A switchgear wall cabinet has its back and sides in one folded 2 mm steel sheet, open at the top. This part closes the top and completes the frame against which the door seals. Depths are from the back's outer face, heights from the body's top edge.

- It lies flush with the top edge, between side walls 596 mm apart, and starts at the back wall's inner face, at depth 2.
- The body's front strips span depths 224 to 226. Between them the front is open for 562 mm, down to 19 mm below the top, and has to be closed.
- The side walls end in sealing lips, 554 mm apart inside. They reach depth 243 and end 21 mm below the top. The frame must continue across at that depth and height.
- The body's inside corners have a 2 mm radius.
- IP54 with the door shut, in plant rooms of up to 40 °C.
- 600 a year.

The part has to close the top and carry the door's sealing edge across without a step. Both come from one sheet of 2 mm DC01, the body's own thickness, so the butt seams weld evenly. At 600 a year, laser and press brake need no special dies.

The front edge folds down 90° and then forward 90°. This gives a 21 mm high face and a lip that stands 17 mm in front of it. The face is 562 mm wide and fills the opening. The lip is trimmed to 554 mm, so that it butts between the side lips.

The top widens to 596 mm behind the front strips. Its outer corners are rounded 2 mm to sit in the body's bends. Beside the front fold, 2 mm wide reliefs run 1 mm past the start of the bend, so that the flat wings don't tear. Nothing on the body covers them: left open, each is a hole of 2 x 3 mm through the top, between depths 221 and 224, and the cabinet misses IP54. So both are filled with weld, with filler wire, when the seams beside them are welded, and dressed flush before coating.

The seams are welded and dressed, then the whole body is powder-coated. The lip's front edge is first broken 0.2 mm, because powder thins on a sharp edge.

The model, in build123d:

```python
"""Roof."""

from build123d import *

WIDTH = 600
SHEET, BEND_R = 2, 2
BEND = SHEET + BEND_R
EDGE_BREAK = 0.2  # on the open cut edges of body and door, which are dressed with the welds before coating
FACE_Y, LIP_Y, LIP_INSET = -226, -243, 21
WALL_X = WIDTH / 2 - SHEET
LIP_X = WIDTH / 2 - LIP_INSET


def outline(points):
    """A polygon; a corner given as (x, y, radius) is rounded."""
    with BuildSketch(mode=Mode.PRIVATE) as sketch:
        with BuildLine():
            Polyline(*[p[:2] for p in points], close=True)
        make_face()
        for x, y, radius in (p for p in points if len(p) == 3):
            fillet(sketch.vertices().sort_by_distance((x, y, 0))[0], radius)
    return sketch.sketch


def folded(line, thickness, radius):
    """The section of a sheet along its middle line, with square bends of that inside radius."""
    ways = [(Vector(*b) - Vector(*a)).normalized() for a, b in zip(line, line[1:])]
    sides = {1: [], -1: []}
    for k, point in enumerate(line):
        near = ways[max(k - 1, 0):k + 1]
        across = sum((Vector(-w.Y, w.X) for w in near), Vector()) * thickness / 2
        for side, points in sides.items():
            p = Vector(*point) + across * side
            inside = near[0].cross(near[-1]).Z * side > 0
            points.append((p.X, p.Y) if len(near) == 1 else (p.X, p.Y, radius if inside else radius + thickness))
    return outline(sides[-1] + sides[1][::-1])


def rectangles(width, height, at=((0, 0),), radius=0, turn=0):
    with BuildSketch(mode=Mode.PRIVATE) as sketch, Locations(*at):
        RectangleRounded(width, height, radius, turn) if radius else Rectangle(width, height, turn)
    return sketch.sketch


def pad(sketch, start, end, on=Plane.XY, taper=0, mode=Mode.ADD):
    """Extrudes a sketch on a plane, from one height over it to another; taper narrows it on the way."""
    way = on.z_dir if end > start else -on.z_dir
    faces = [on.offset(start) * face for face in sketch.faces()]
    extrude([f if f.normal_at().dot(way) > 0 else -f for f in faces], abs(end - start), taper=taper, mode=mode)


def pocket(sketch, start, end, on=Plane.XY, taper=0):
    pad(sketch, start, end, on, taper, Mode.SUBTRACT)


def break_edges(*faces):
    chamfer([edge for face in faces for edge in face.edges()], EDGE_BREAK)


dressed = True

mid = SHEET / 2
with BuildPart() as roof:
    line = [(-SHEET, -mid), (FACE_Y + mid, -mid), (FACE_Y + mid, -LIP_INSET - mid), (LIP_Y, -LIP_INSET - mid)]
    pad(folded(line, SHEET, BEND_R), -LIP_X - BEND_R, LIP_X + BEND_R, Plane.YZ)
    for s in (-1, 1):
        root, relief = s * (LIP_X + BEND_R), s * (LIP_X + BEND)  # the reliefs are filled with weld, with the seams
        pad(outline([(root, -SHEET), (s * WALL_X, -SHEET, BEND_R), (s * WALL_X, FACE_Y + SHEET, BEND_R), (relief, FACE_Y + SHEET), (relief, FACE_Y + BEND + mid), (root, FACE_Y + BEND + mid)]), -SHEET, 0)
        pocket(rectangles(60, 10, [(FACE_Y, BEND_R - LIP_INSET - 5)]), s * (LIP_X - SHEET), s * WALL_X, Plane.YZ)
    if dressed:
        break_edges(roof.faces().sort_by(Axis.Y)[0])

result = roof.part
```
